- Right wing of a tailless 0.8 kg drone that flies at 11 to 25 m/s and trims by its elevons. Half span at most 480 mm from the centre line.
- Datum: a hinge-line point 66 right of the centre line, 318 behind the nose. u runs outward along the hinge, swept 28 degrees; v runs forward.
- Body side: 72.5 from the centre line at 142 behind the nose, 71.5 at 200, 80.5 at 262, 70 at 303. Ahead of that the body's shoulder carries the leading edge, out to a seam from 78 at 119 to 93 at 98.
- Two 6 mm carbon struts along u, 3 below the hinge line: v 140, to u 179; v 33, to u 323.
- Two clips at the struts' height, 2.5 thick, anchors 12 wide: v 162, u -69 to -49; v 58, u -6 to 14.
- Elevon: 58 chord, 25 degrees each way, on a film 22 wide centred on the hinge.
- At the root the servo's horn and the elevon's coupler turn with it, and reach ahead of the hinge: the horn, at u -3 to -1.2, to v 14; the coupler to v 9 at u -0.8 to 1.5, v 8 at u 13 and v 3 at u 26.5.
- Load: 15 N upward at 4 g.
- Up to 40 °C, belly landings.
- 1,500 a year.

Lightness and rough landings point to expanded polypropylene of 30 g/L, moulded from beads by steam.

With no tail, the elevons must lie well behind the balance point, so the leading edge sweeps back 35 degrees. The section is about 8% thick, with 1.4 degrees of washout. The tip turns up into a winglet about 50 mm high, for directional stability.

Struts and clips can't be threaded into a moulded wing, so the underside is open up to the struts' mid-plane. They are laid in from below on a jig, half their depth in this piece, and a foam cover closes the opening. The same opening lets the mould's core form four cells between the struts, with 5 mm skins and ribs.

Behind the hinge film's flat, the rear face leans forward 25 degrees going down, which gives the elevon its downward travel.

CAD program (CadQuery, mm):

```python
"""Right wing. x runs right from the centre line, y forward from the nose, z up from the body's underside; the brief's datum lies at (66, -318, 39). A station is a distance behind the nose."""

import math
import cadquery as cq


def sin(angle):
    return math.sin(math.radians(angle))


def cos(angle):
    return math.cos(math.radians(angle))


def tan(angle):
    return math.tan(math.radians(angle))


CREST = 28  # height of the body's widest line
SPLIT = 36  # height of the joint between the body's halves, and of the struts
FOAM_DRAFT = 1.5
SHUT_OFF_DRAFT = 3.5  # where a mould's halves shut on each other
GLUE = 0.05  # bond line in round seats
VESTIGE = 0.7  # room for what is left of a moulding's gate
ROOT = [(72.5, 142), (70.5, 175), (71.5, 200), (76, 230), (80.5, 262), (78, 286)]  # x and station of the wing root
TAIL_HALF, TAIL = 22.5, 355
SWEEP, HINGE_SWEEP = 35, 28
LEAD_X, LEAD_STATION = 175, 169  # a point of the straight leading edge
HINGE_X, HINGE_STATION, HINGE_Z = 66, 318, 39  # the hinge line lies in the upper skin
ELEVON_CHORD = 58
SEAM, SEAM_DEPTH = -108, 20  # place of the shoulder seam along the leading edge, and its length
SLIT_X = 441  # where the winglet begins


def lead(x):
    return LEAD_STATION + (x - LEAD_X) * tan(SWEEP)


def hinge_station(x):
    return HINGE_STATION + (x - HINGE_X) * tan(HINGE_SWEEP)


def trail(x):
    return hinge_station(x) + ELEVON_CHORD / cos(HINGE_SWEEP)


WING = [(54, HINGE_Z, 0, 33, trail(54), 23, 11.5), (62, HINGE_Z, 0, 45, trail(62), 23.5, 11.5), (72, HINGE_Z, 0, 65, trail(72), 24, 11.5),
        (82, HINGE_Z, 0, 83, trail(82), 24, 11.5), (93, HINGE_Z, 0, 99, trail(93), 24, 11), (117, HINGE_Z, 0, 124, trail(117), 24, 10.5),
        (141, HINGE_Z, 0, 144, trail(141), 24, 10), (175, HINGE_Z, 0, lead(175), trail(175), 23.5, 9.5), (300, HINGE_Z, 0, lead(300), trail(300), 21, 10),
        (420, HINGE_Z, 0, lead(420), trail(420), 18, 13), (440, HINGE_Z, 3, 355, 580, 17, 13), (449, 40.5, 22, 368, 580.5, 16, 12),
        (457, 46.5, 46, 388, 581, 14.5, 10), (463, 57.5, 66, 413, 582, 13, 7.5), (467.5, 72.5, 80, 439, 583.5, 11.5, 6.5), (471.5, 88.5, 90, 463, 585, 10, 6)]
WING_SECTIONS = [0, 8, 17, 28, 40, 54, 70, 88, 108, 130, 154, 180, 206, 232, 258, 282, 304, 324, 342, 357, 369, 379, 387, 394, 401, 408, 416, 424, 432, 440]
FOIL = [(0.003, 0.085, 0.97), (0.015, 0.18, 0.9), (0.05, 0.31, 0.75), (0.12, 0.43, 0.57), (0.27, 0.5, 0.42), (0.45, 0.45, 0.37), (0.6, 0.36, 0.37)]
HINGE_TOP, HINGE_BOTTOM, TRAIL_HALF, WINGLET_SAG = 0.3, -9.7, 1.6, 1.5  # skin above and below the hinge line; half the trailing edge; the mean line's sag there on the winglet
REFLEX = 3.5  # height of the trailing edge above the hinge line
FILM_T = 0.1
FILM_W = 22
HINGE_GAP, GROOVE_ANGLE, LAND_RAMP = 1.2, 25, 12
LAND = -FILM_T / 2  # height of the flats that the film is glued on
PRINT_DEPTH = 0.15
WING_PRINT_D, WING_PRINT_PITCH = 7, 24
WING_PRINT_ROWS = [(-72, 22, 17), (-60, 42, 17), (264, 62, 4), (300, 82, 3), (336, 102, 2)]  # each row's first print, along and behind the leading edge, and their number
EDGE_DEPTH = 6.5  # how far the frame EDGE lies behind the straight leading edge
STRUT_D = 6
FRONT_V, FRONT_U, FRONT_STRUT_L = 140, -122, 300
REAR_V, REAR_U, REAR_STRUT_L = 33, -58, 380  # the rear strut backs the hinge as far out as the foam covers it, so that the elevon doesn't twist the wing at speed
STRUT_END_PLAY, SPAR_COVER_W, SPAR_COVER_RIM, SPAR_GLUE = 1, 16, 5, 0.2
SPAR_COVER_TIP_X, SPAR_COVER_TIP_V = 430, 120  # the spar cover ends short of the winglet's bend
SKIN_T, RIB_T, RIB_FIRST, RIB_PITCH, RIB_COUNT, CELL_R = 5, 5, 47.5, 65, 5, 3
CELL_ROOT = [(20, 70), (-8, 70), (-50, 132)]  # u and v: the first cell leaves a root rib, and the clips' beds
CLIPS = [(-83, 162), (-20, 58)]  # u and v of each catch's mouth
CLIP_T = 2.5
CLIP_HALF = 3.3
CLIP_TIP = -10
ANCHOR_FROM = 14
ANCHOR_TO = 34
ANCHOR_HALF = 6
HORN_FACE = -1.2
HORN_T = 1.8
HORN_FRONT = 14
HORN_REAR = -10
BODY_FACE = HORN_FACE - HORN_T - 0.6
PADDLE = [(1.5, 9), (13, 8), (26.5, 3), (40.5, -12.5), (46.5, -32)]
HINGE = cq.Plane(origin=(HINGE_X, -HINGE_STATION, HINGE_Z), xDir=(cos(HINGE_SWEEP), -sin(HINGE_SWEEP), 0), normal=(0, 0, 1))
EDGE = cq.Plane(origin=(LEAD_X - EDGE_DEPTH * sin(SWEEP), -LEAD_STATION - EDGE_DEPTH * cos(SWEEP), CREST), xDir=(cos(SWEEP), -sin(SWEEP), 0), normal=(sin(SWEEP), cos(SWEEP), 0))
OUTWARD, FORWARD = HINGE.xDir, HINGE.yDir


def on_hinge(u, v, z=HINGE_Z):
    """The point u outward along the right hinge line and v forward of it, at height z."""
    return HINGE.toWorldCoords((u, v, z - HINGE_Z))


def plan(u, v):
    return on_hinge(u, v).toTuple()[:2]


def along_hinge(u, v, z):
    """A frame whose z axis points outward along the hinge line, and whose x axis points aft."""
    return cq.Plane(origin=on_hinge(u, v, z), xDir=FORWARD * -1, normal=OUTWARD)


FRONT_TUBE, REAR_TUBE = along_hinge(FRONT_U, FRONT_V, SPLIT), along_hinge(REAR_U, REAR_V, SPLIT)


def eased(rows, steps, places):
    """Rows at the given places along steps, on curves that pass through the given rows and never overshoot them."""
    rates = [[(v - u) / h for u, v in zip(a, b)] for a, b, h in zip(rows, rows[1:], steps)]
    inner = [[3 * (g + h) / ((2 * h + g) / p + (h + 2 * g) / q) if p * q > 0 else 0 for p, q in zip(a, b)] for a, b, g, h in zip(rates, rates[1:], steps, steps[1:])]
    slopes, out = [rates[0], *inner, rates[-1]], []
    for s in places:
        k = 0
        while k < len(steps) - 1 and s > steps[k]:
            s, k = s - steps[k], k + 1
        t, h = s / steps[k], steps[k]
        out.append([(1 + 2 * t) * (1 - t) ** 2 * a + t * (1 - t) ** 2 * h * p + t * t * (3 - 2 * t) * b + t * t * (t - 1) * h * q
                    for a, b, p, q in zip(rows[k], rows[k + 1], slopes[k], slopes[k + 1])])
    return out


def steps_of(rows):
    return [math.hypot(b[0] - a[0], b[1] - a[1]) for a, b in zip(rows, rows[1:])]


def wing_rows():
    steps = steps_of(WING)
    return eased(WING, steps, [s * sum(steps) / WING_SECTIONS[-1] for s in WING_SECTIONS])


def wing_point(row, station, height):
    x, z, cant = row[:3]
    return cq.Vector(x - height * sin(cant), -station, z + height * cos(cant))


def foil(row):
    cant, front, rear, thick, droop = row[2:]
    chord = rear - front
    hinge = max(1 - ELEVON_CHORD / cos(HINGE_SWEEP) / chord, 0.7)
    level, half, tail = 1 - cant / 90, min((HINGE_TOP - HINGE_BOTTOM) / 2, 0.36 * thick), TRAIL_HALF + cant / 90
    sag, rise = -(HINGE_TOP + HINGE_BOTTOM) / 2 * level + WINGLET_SAG * (1 - level), REFLEX * level
    stations = [(f, t * thick, d * droop) for f, t, d in FOIL] + [(hinge, half, sag), ((1 + hinge) / 2, (half + tail) / 2, sag / 2 - rise / 3), (1, tail, -rise)]
    upper, lower = ([wing_point(row, front + f * chord, way * t - d) for f, t, d in stations] for way in (1, -1))
    points = [*upper[::-1], wing_point(row, front, -droop), *lower]
    shares = [math.sqrt(f) for f in (*(f for f, _, _ in FOIL), 0.74, 0.87, 1)]
    skin = cq.Edge.makeSpline(points, parameters=[1 - s for s in shares[::-1]] + [1] + [1 + s for s in shares])
    return cq.Wire.assembleEdges([skin, cq.Edge.makeLine(points[-1], points[0])])


def aerofoil():
    """The right wing's outer skin from inside the shoulder to the top of the winglet."""
    return cq.Solid.makeLoft([foil(row) for row in wing_rows()])


def seam_point(ahead):
    """A point of the seam between shoulder and wing, ahead of the straight leading edge."""
    return EDGE.toWorldCoords((SEAM, 0, ahead + EDGE_DEPTH)).toTuple()[:2]


def footprint():
    """All that lies between the centre line and the right wing's root, and ahead of the tail's face."""
    rear, coupler, corner = plan(BODY_FACE, HORN_FRONT + 1.5), plan(BODY_FACE, HORN_REAR), (TAIL_HALF, -TAIL)
    return (
        cq.Workplane("XY", origin=(0, 0, -10))
        .moveTo(*seam_point(5 - SEAM_DEPTH))
        .spline([*[(x, -s) for x, s in ROOT], rear], includeCurrent=True)
        .polyline([coupler, corner, (0, -TAIL), (0, 10), (seam_point(40)[0], 10), seam_point(40)], includeCurrent=True)
        .close()
        .extrude(110)
    )


def spot(skin, x, y, d, depth):
    """A flat round seat in the top of a curved skin."""
    inside = cq.Edge.makeLine(cq.Vector(x, y, 0), cq.Vector(x, y, 100)).intersect(skin)
    point = max((vertex.Center() for vertex in inside.Vertices()), key=lambda p: p.z)
    normal = skin.facesIntersectedByLine((x, y, 100), (0, 0, -1))[0].normalAt(point)
    return cq.Solid.makeCylinder(d / 2, depth + 1, point - normal * depth, normal)


def spar_seats():
    """The seats of the right wing's struts and clips."""
    seats = [cq.Workplane(frame).circle(STRUT_D / 2 + GLUE).extrude(length + 2 * STRUT_END_PLAY) for frame, length in ((FRONT_TUBE, FRONT_STRUT_L), (REAR_TUBE, REAR_STRUT_L))]
    for u, v in CLIPS:
        for start, end, half in ((CLIP_TIP, ANCHOR_TO, CLIP_HALF), (ANCHOR_FROM, ANCHOR_TO + VESTIGE, ANCHOR_HALF)):
            seats.append(
                cq.Workplane(HINGE)
                .workplane(offset=SPLIT - HINGE_Z)
                .moveTo(u + (start + end) / 2, v)
                .rect(end - start + 2 * SPAR_GLUE, 2 * (half + SPAR_GLUE))
                .extrude(CLIP_T / 2, taper=SHUT_OFF_DRAFT)
            )
    return seats


def tip_u(v):
    """Where the spar cover ends at that v."""
    return slit_u(v, SLIT_X - SPAR_COVER_TIP_X)


def spar_room():
    """The opening in the right wing's underside: along its root and both struts, and on toward the tip."""
    (u, v), half = CLIPS[0], SPAR_COVER_W / 2
    clip_u, clip_v, front_end = u + ANCHOR_TO + SPAR_COVER_RIM, v + ANCHOR_HALF + SPAR_COVER_RIM, FRONT_U + FRONT_STRUT_L + 2 + SPAR_COVER_RIM
    corners = [(REAR_U, REAR_V - half), (tip_u(REAR_V - half), REAR_V - half), (tip_u(SPAR_COVER_TIP_V), SPAR_COVER_TIP_V), (front_end, FRONT_V + half),
               (clip_u, FRONT_V + half), (clip_u, clip_v), (FRONT_U, clip_v)]
    return cq.Workplane(HINGE).workplane(offset=-HINGE_Z).polyline(corners).close().extrude(SPLIT).edges("|Z").fillet(3)


def wing_cells(skin):
    """The halves of the right wing's cells that lie in the wing. Their floors follow the skin."""
    rear, front = REAR_V + SPAR_COVER_W / 2, FRONT_V - SPAR_COVER_W / 2
    (root, clip_v), rib = CELL_ROOT[0], RIB_FIRST - RIB_T / 2
    middle, length = (rear + front) / 2, front - rear
    base = cq.Workplane(HINGE).workplane(offset=SPLIT - HINGE_Z)
    # the first cell is a straight bay and a wider one ahead of the clip's bed
    bay = base.moveTo((root + rib) / 2, middle).rect(rib - root, length).extrude(12, taper=FOAM_DRAFT)
    wide = base.polyline([CELL_ROOT[2], CELL_ROOT[1], (rib, clip_v), (rib, front)]).close().extrude(12, taper=FOAM_DRAFT)
    cells = [bay.union(wide)]
    for k in range(RIB_COUNT - 2):
        cells.append(base.moveTo(RIB_FIRST + (k + 0.5) * RIB_PITCH, middle).rect(RIB_PITCH - RIB_T, length).extrude(12, taper=FOAM_DRAFT))
    floor = skin.translate(cq.Vector(0, 0, -SKIN_T))
    return [cell.edges("not #Z").fillet(CELL_R).intersect(floor) for cell in cells]


def elevon_room():
    """What the wing leaves free for the elevon, its hinge and its coupler."""
    room = (
        cq.Workplane(along_hinge(-30, 0, HINGE_Z))
        .polyline([(90, 15), (-HINGE_GAP - (15 + LAND) * tan(GROOVE_ANGLE), 15), (-HINGE_GAP, -LAND), (-FILM_W / 2, -LAND), (-FILM_W / 2 - 15 / tan(LAND_RAMP), -15), (90, -15)])
        .close()
        .extrude(520)
        .cut(cq.Workplane("YZ", origin=(SLIT_X, 0, 0)).rect(2000, 2000).extrude(200))
    )
    coupler = (
        cq.Workplane(HINGE)
        .workplane(offset=-15)
        .moveTo(3.5, PADDLE[0][1] + 1.5)
        .spline([(u + 0.6, v + 1.2) for u, v in PADDLE[1:4]], includeCurrent=True)
        .polyline([(-20, PADDLE[3][1]), (-20, HORN_FRONT + 1.5), (3.5, HORN_FRONT + 1.5)], includeCurrent=True)
        .close()
        .extrude(30)
    )
    return room.union(coupler)


def wing_panel(skin):
    panel = cq.Workplane(obj=skin).cut(footprint()).cut(elevon_room())
    return max(panel.solids().vals(), key=lambda s: s.Volume())


def wing_prints():
    return [EDGE.toWorldCoords((along + k * WING_PRINT_PITCH, 0, EDGE_DEPTH - behind)).toTuple()[:2] for along, behind, count in WING_PRINT_ROWS for k in range(count)]


def make_right_wing():
    skin = aerofoil()
    wing = cq.Workplane(obj=wing_panel(skin))
    for room in [spar_room(), *spar_seats(), *wing_cells(skin)]:
        wing = wing.cut(room)
    return wing.cut(cq.Compound.makeCompound([spot(skin, x, y, WING_PRINT_D, PRINT_DEPTH + 0.1) for x, y in wing_prints()]))


def slit_u(v, gap):
    """Where the elevon ends, that far inboard of the winglet."""
    return (SLIT_X - gap - HINGE_X - v * sin(HINGE_SWEEP)) / cos(HINGE_SWEEP)


result = make_right_wing()
```
